- Eight of these hang the lower tray of a small robot chassis from its side walls; 8,000 a year.
- Above: a level aluminium flange, 2 mm thick, with a reamed 4.2 mm hole. A 2 mm deck lies on the flange and is held by an M3 x 10 screw driven down into the post.
- Below: a 2 mm tray, held by an M3 x 8 screw driven up into the post.
- Distance from the flange's underside to the tray's upper face: 40 mm.
- When the deck is taken off, the post must stay fast in the flange, so that the tray still ties both walls together.
- The load is light: tray and electrics weigh under 5 N in all. The screws are undone often.

Since the post must stay in the flange without its upper screw, it gets a press fit there. A 4.24 mm spigot goes into the 4.2 mm hole. It is 1.8 mm long in a 2 mm flange, so it ends 0.2 mm below the surface, and the deck screw clamps deck and flange against the hexagon's shoulder.

The body is hexagon brass bar, 5 mm across flats and 40 mm long. Brass C360 cuts and taps cleanly, and the bar brings its own spanner flats, so only the ends need turning. An M3 thread leaves 1 mm of wall at the flats and 0.6 mm in the spigot. That thin wall yields in the press fit: of the 0.04 mm the flange gives only about 0.01, so the spigot and its thread close by about 0.03 mm. A standard M3 screw may have as little as 0.02 mm of play, so the deck screw can bind there. So once the post is pressed in, an M3 tap is run through the spigot's thread again, while a spanner on the hexagon keeps the post from turning in the flange. The chips are then blown out of the blind hole. This costs a second tapping on each of the 8,000 posts a year, at the upper end only.

Both ends are tapped 9 mm deep. The upper screw reaches about 8 mm into the post and the lower one 6, so neither bottoms. A 0.3 mm chamfer starts the spigot in its hole.

The part in CadQuery (millimetres):

```python
"""Tray post. Fast in its side plate, so that the tray ties both sides together while the deck is off."""

import math
import cadquery as cq

TRAY_POST_L = 40
POST_THREAD_L = 9
TRAY_POST_AF = 5
SPIGOT_D = 4.24  # the press fit closes the thread inside, so an M3 tap is run through it again after pressing
SPIGOT_L = 1.8


def tapped_hole(d, pitch, depth):
    """A blind tapped hole down from z = 0: thread at its major diameter, tap drill three pitches deeper, drill point."""
    core, floor = (d - pitch) / 2, depth + 3 * pitch
    return (
        cq.Workplane("XZ")
        .polyline([(0, 0), (0, -floor - core * math.tan(math.radians(31))), (core, -floor), (core, -depth), (d / 2, -depth), (d / 2, 0)])
        .close()
        .revolve(360, (0, 0), (0, 1))
    )


hole = tapped_hole(3, 0.5, POST_THREAD_L)

result = (
    cq.Workplane("XY")
    .polygon(6, TRAY_POST_AF / math.cos(math.radians(30)))
    .extrude(TRAY_POST_L)
    .faces(">Z")
    .workplane()
    .circle(SPIGOT_D / 2)
    .extrude(SPIGOT_L)
    .faces(">Z")
    .edges()
    .chamfer(0.3)
    .cut(hole.translate((0, 0, TRAY_POST_L + SPIGOT_L)))
    .cut(hole.rotate((0, 0, 0), (1, 0, 0), 180))
)
```
